- Job: the large bevel wheel that drives a robot's tool axis. It turns on the wrist's cross axis and passes its torque to a shaft in its middle.
- Datum: the wrist's centre; distances run outward along the cross axis.
- Mate: a straight bevel pinion, 12 teeth, module 1.5, shift +0.3, 12 mm face. Its axis crosses at right angles 39 mm out. Ratio 77 : 12.
- Shaft: 17.025 mm, keyed 5 mm wide, ending at 64.5 mm. A bearing's inner ring and a 20 x 28 mm shim end at 41.5 mm and must be clamped.
- Outer support: ball bearing 30 x 47 x 9, from 55.5 to 64.5 mm.
- Room: a 117 mm bore with its floor at 43 mm; a cover at 55.5 mm. A separate hub, 70 mm across and bored 37 mm, turns inside it and reaches out to 47.5 mm.
- Peak torque 40 Nm, in oil. 450 a year.

Only 8 mm of depth lie between the separate hub and the cover, too little for a wheel screwed to a flange. So wheel and hub are one piece of 16MnCr5: turned, broached, its teeth milled, case-hardened, ground in bore and on journal, and lapped with its pinion.

- The 77 teeth have a shift of -0.3 to match the pinion, and make the wheel 115.8 mm across, 0.6 mm clear of the bore all round.
- The web is 6 mm thick. Its inner face is recessed to 48.5 mm, which clears the separate hub by 1 mm and lets the tooth gaps run out.
- A 28 mm neck reaches in to the shim and clamps the bearing.
- The 30 mm journal outside supports the wheel against the tooth force, 40 / 0.052 m = 770 N.
- The 17 mm bore is 23 mm long and 0.025 mm tight on the shaft, and that grip holds wheel and bearing in place. At peak the key carries 40 / 0.0085 = 4.7 kN.

The part in CadQuery (millimetres):

```python
"""Crown hub. The crown wheel of the tool axis, in one piece with the hub that is shrunk on its shaft.

z runs outward along the cross axis; z = 0 is at the pinion's axis, 39 mm out from the wrist's centre."""

import math
import cadquery as cq

SNUG = 0.01
SHIM = 0.5  # each shim is chosen at assembly, and takes up the tolerances of its stack
EDGE = 0.5
BEVEL_BACKLASH = 0.01
TURN_GEAR = (1, 46, 0)  # module, teeth, shift
SIDE_GEAR = (1, 32, 0)
CROWN_WHEEL = (1.5, 77, -0.3, 12, 12, 1)  # module, teeth, shift, mate, face, cutter
COVER_BEARING = (30, 47, 9)
MITRE_BEARING = (20, 42, 16)
MITRE_KEY = (5, 5, 20, 3)  # width, height, length, depth: DIN 6885 A; depth in the shaft


def keyway_reach(key, bore):
    _width, height, _length, depth = key
    return bore / 2 + height - depth + 0.3


def keyway(key, bore, start, end):
    """The broached keyway in a hub; it lies toward +x."""
    return (
        cq.Workplane("XY", origin=(0, 0, start))
        .box(keyway_reach(key, bore), key[0] + SNUG, end - start, centered=(False, True, False))
    )


PRESSURE_ANGLE = math.radians(20)


def centres(a, b):
    return a[0] * (a[1] + b[1]) / 2


def cone_of(bevel):
    """Pitch angle and length of a bevel gear's cone."""
    module, teeth, _shift, mate, _face, _cutter = bevel
    return math.atan2(teeth, mate), module * math.hypot(teeth, mate) / 2


def on_cone(bevel, along, height):
    """(radius, level) of a point so far from the apex and so high over the pitch cone; teeth taper toward the apex."""
    angle, length = cone_of(bevel)
    height *= along / length
    return along * math.sin(angle) + height * math.cos(angle), along * math.cos(angle) - height * math.sin(angle)


def bevel_flank(bevel, along):
    """One side of a gap so far from the apex, from its root to past the tip: (across, height at the large end). The root is as wide as its cutter at least."""
    (m, z, shift, _mate, _face, cutter), (angle, length) = bevel, cone_of(bevel)
    pitch = m * z / 2 / math.cos(angle)
    base, involute = pitch * math.cos(PRESSURE_ANGLE), lambda angle: math.tan(angle) - angle

    def flank(height):
        radius = pitch + height
        turn = (math.pi * m / 4 + BEVEL_BACKLASH / 2 - shift * m * math.tan(PRESSURE_ANGLE)) / pitch - involute(PRESSURE_ANGLE) + involute(math.acos(min(1, base / radius)))
        return max(radius * math.sin(turn) * along / length, cutter / 2 + 0.02), radius * math.cos(turn) - pitch

    root, tip = -(1.25 - shift) * m, (1.15 + shift) * m
    return [flank(root + (tip - root) * k / 7) for k in range(8)]


def bevel_gaps(bevel):
    """The gaps of a straight bevel gear whose apex is the origin and whose body lies toward +z; a tooth points along +x."""
    _module, teeth, _shift, _mate, face, _cutter = bevel
    angle, length = cone_of(bevel)
    square_to_cone = cq.Plane(origin=(0, 0, 0), xDir=(0, -1, 0), normal=(math.sin(angle), 0, math.cos(angle)))
    ends = []
    for along in (length - face - 0.6, length + 0.8):
        side, taper = bevel_flank(bevel, along), along / length
        left, right = ([(way * across, height * taper) for across, height in side] for way in (-1, 1))
        lid = (side[-1][1] + 0.5) * taper
        ends.append(
            cq.Workplane(square_to_cone)
            .workplane(offset=along)
            .moveTo(*left[0])
            .spline(left[1:], includeCurrent=True)
            .lineTo(left[-1][0], lid)
            .lineTo(right[-1][0], lid)
            .lineTo(*right[-1])
            .spline(right[-2::-1], includeCurrent=True)
            .close()
            .val()
        )
    gap = cq.Solid.makeLoft(ends, True)
    return cq.Workplane("XY").newObject(
        [gap.rotate(cq.Vector(0, 0, 0), cq.Vector(0, 0, 1), 360 * (k + 0.5) / teeth) for k in range(teeth)]
    )


def bevel_rim(bevel):
    """The toothed rim's corners: root and tip at the small end, tip and root at the large end."""
    module, _teeth, shift, _mate, face, _cutter = bevel
    length = cone_of(bevel)[1]
    tip, root = (1 + shift) * module, -(1.4 - shift) * module
    return [on_cone(bevel, along, height) for along, height in ((length - face, root), (length - face, tip), (length, tip), (length, root))]


PINION_Y = centres(TURN_GEAR, SIDE_GEAR)
CROWN_SEAT = 47.5
CROWN_BACK = 54.5
COVER_BEARING_AT = 55.5
HUB_END = COVER_BEARING_AT + COVER_BEARING[2]
_root, _small, _large, _heel = bevel_rim(CROWN_WHEEL)
CROWN_RIM = [_small, _large, (_large[0], CROWN_BACK - PINION_Y - 2), (_large[0] - 2, CROWN_BACK - PINION_Y)]
MITRE_BEARING_AT = 25
MITRE_END = 17
HUB_FROM, HUB_RADIUS = MITRE_BEARING_AT + MITRE_BEARING[2] + SHIM, (COVER_BEARING[0] + SNUG) / 2
CROWN_HUB = [
    (MITRE_END / 2 + EDGE, HUB_FROM - PINION_Y),
    (14, HUB_FROM - PINION_Y),
    (14, CROWN_SEAT + 1 - PINION_Y),
    (_small[0], CROWN_SEAT + 1 - PINION_Y),
    *CROWN_RIM,
    (17.5, CROWN_BACK - PINION_Y),
    (17.5, COVER_BEARING_AT - PINION_Y),
    (HUB_RADIUS, COVER_BEARING_AT - PINION_Y),
    (HUB_RADIUS, HUB_END - EDGE - PINION_Y),
    (HUB_RADIUS - EDGE, HUB_END - PINION_Y),
    (MITRE_END / 2, HUB_END - PINION_Y),
    (MITRE_END / 2, HUB_FROM + EDGE - PINION_Y),
]

result = (
    cq.Workplane("XZ")
    .polyline(CROWN_HUB)
    .close()
    .revolve(360, (0, 0, 0), (0, 1, 0))
    .cut(keyway(MITRE_KEY, MITRE_END, HUB_FROM - PINION_Y, HUB_END - PINION_Y))
    .cut(bevel_gaps(CROWN_WHEEL), clean=False)
)
```
